- Job: closes the gear side of a robot joint, carries the rotor's front bearing and passes the gear's reaction to the motor casing.
- Datum: gear ring's rear face, z = 0; angles from one common zero.
- Gear ring: 110 mm outside, 14 thick; eight M5 x 30 screws on a 100 circle, from 0°, pass through it into the bearing race beyond.
- Shaft seal 28 x 35 x 4 beside z = 0; bearing 25 x 37 x 7 at z = 5.5 to 12.5.
- Retaining ring on the bearing: three M3 x 8 on a 46 circle, from 60°.
- Motor casing: spigot 112, seated at z = 14; its rim covers the gear screws. Six M6 on a 121 circle, from 30°, reach 14 mm in.
- Six M5 heads, 8.5 mm across, must pass lengthwise on a 125 circle, from 10°.
- Housing bore: 136.
- Loads: 333 N m peak torque, 203 N m tilting.
- Greased on one side, dry on the other. 120 a year.

Gear, seal, bearing and motor must share one axis, so this is a turned part with all its seats on that axis. 6061 is light and takes threads well.

A recess 2 mm deep fits over the gear ring's rim and centres the plate. Between seal and bearing I leave a 1 mm shoulder, 32 mm in bore; the retaining ring clamps the bearing's outer ring against it, so that the rotor is held both ways. The bearing may be up to 0.12 mm narrower than its 7 mm, and in a seat 7 mm deep the retaining ring might not touch it. So the floor under the retaining ring lies at z = 12.35: the seat, measured from the shoulder, is 6.85 mm deep, +0 / -0.05, and the bearing stands 0.03 to 0.2 mm proud.

The gear screws sit in counterbores 5.5 deep, because the casing's rim comes down over them. At 333 N m they must hold 333 / 0.05 = 6.7 kN by friction. Eight M5 at about 6.4 kN each give 7.7 kN at a friction of 0.15.

The M6 threads run through the full 16 mm, so the screws get 14 mm of aluminium. The outside is 131 mm, with six scallops 10 mm wide that let the passing screw heads through.

The part in CadQuery (millimetres):

```python
"""Large front plate. Here z = 0 is the face that the joint drives; the brief's datum, the gear ring's rear face, lies at z = 64.5."""

import cadquery as cq

LEAD_IN = 0.4
RETAINER_T, SEAT_SHOULDER = 1.5, 1  # the front bearing's outer ring is clamped between them
BEARING_PROUD = 0.15  # a bearing of full width stands so far out of its seat, whose depth is held to +0 / -0.05
FOOT_SCREWS = 6
FOOT_ANGLE = 10
SCALLOP = 10

foot_pcd = 125
gear_d, gear_pcd = 110, 100
gear_top = 64.5
shaft_seal_d = 35
plate_d, plate_t = 131, 14
recess_d = 112
case_pcd, case_m = 121, 6
bearing_d, bearing_w = 37, 7
retainer_pcd, retainer_m, retainer_length = 46, 3, 8
CASE_SCREWS = 6
GEAR_SCREWS = 8

rear_z = gear_top - 2
plate_top = gear_top + plate_t
recess_z = plate_top - 1.5 - BEARING_PROUD
front_z = recess_z + BEARING_PROUD - bearing_w
shoulder = front_z - SEAT_SHOULDER

# The circular spline's recess, the seats of seal and bearing with a shoulder between them, and the casing's recess.
plate_r = plate_d / 2
gear_r = gear_d / 2
seal_r = shaft_seal_d / 2
shoulder_r = (bearing_d - 5) / 2
seat_r = (bearing_d - 0.01) / 2
recess_r = recess_d / 2
c = LEAD_IN
c_shoulder = 0.3

section = [
    (plate_r - c, rear_z), (plate_r, rear_z + c),
    (plate_r, plate_top - c), (plate_r - c, plate_top),
    (recess_r + c, plate_top), (recess_r, plate_top - c),
    (recess_r, recess_z),
    (seat_r + c, recess_z), (seat_r, recess_z - c),
    (seat_r, front_z),
    (shoulder_r + c_shoulder, front_z), (shoulder_r, front_z - c_shoulder),
    (shoulder_r, shoulder + c_shoulder), (shoulder_r + c_shoulder, shoulder),
    (seal_r, shoulder),
    (seal_r, gear_top + c), (seal_r + c, gear_top),
    (gear_r, gear_top),
    (gear_r, rear_z + c), (gear_r + c, rear_z),
]
plate = cq.Workplane("XZ").polyline(section).close().revolve(360, (0, 0), (0, 1))

# The scallops let the joint's own screws and their key pass.
scallop_r = (foot_pcd - 8.5 - 0.6 + SCALLOP) / 2  # the middle of the scallops
scallops = (
    cq.Workplane("XY", origin=(0, 0, rear_z))
    .polarArray(scallop_r + SCALLOP / 2, FOOT_ANGLE, 360, FOOT_SCREWS)
    .slot2D(2 * SCALLOP, SCALLOP)
    .extrude(plate_top - rear_z)
)
plate = plate.cut(scallops)

# M5 screws of the gear, with sunk heads
plate = (
    plate.copyWorkplane(cq.Workplane("XY", origin=(0, 0, recess_z)))
    .polarArray(gear_pcd / 2, 0, 360, GEAR_SCREWS)
    .cboreHole(5.5, 9.5, 5.5)
)

# Tapped holes for the casing
plate = (
    plate.copyWorkplane(cq.Workplane("XY", origin=(0, 0, plate_top)))
    .polarArray(case_pcd / 2, 180 / CASE_SCREWS, 360, CASE_SCREWS)
    .hole(case_m)
)

# Blind tapped holes for the bearing's retainer
pitch, tap_drill = 0.5, 2.5
thread_depth = retainer_length - RETAINER_T + 2 * pitch
drill_depth = thread_depth + 2.5 * pitch
tapped = (
    cq.Workplane("XZ")
    .polyline([
        (0, 0),
        (retainer_m / 2, 0),
        (retainer_m / 2, -thread_depth),
        (tap_drill / 2, -thread_depth),
        (tap_drill / 2, -drill_depth),
        (0, -drill_depth - 0.6 * tap_drill / 2),
    ])
    .close()
    .revolve(360, (0, 0), (0, 1))
    .val()
)
plate = (
    plate.copyWorkplane(cq.Workplane("XY", origin=(0, 0, recess_z)))
    .polarArray(retainer_pcd / 2, 60, 360, 3)
    .eachpoint(lambda loc: tapped.moved(loc), useLocalCoordinates=True, combine="cut")
)

result = plate
```
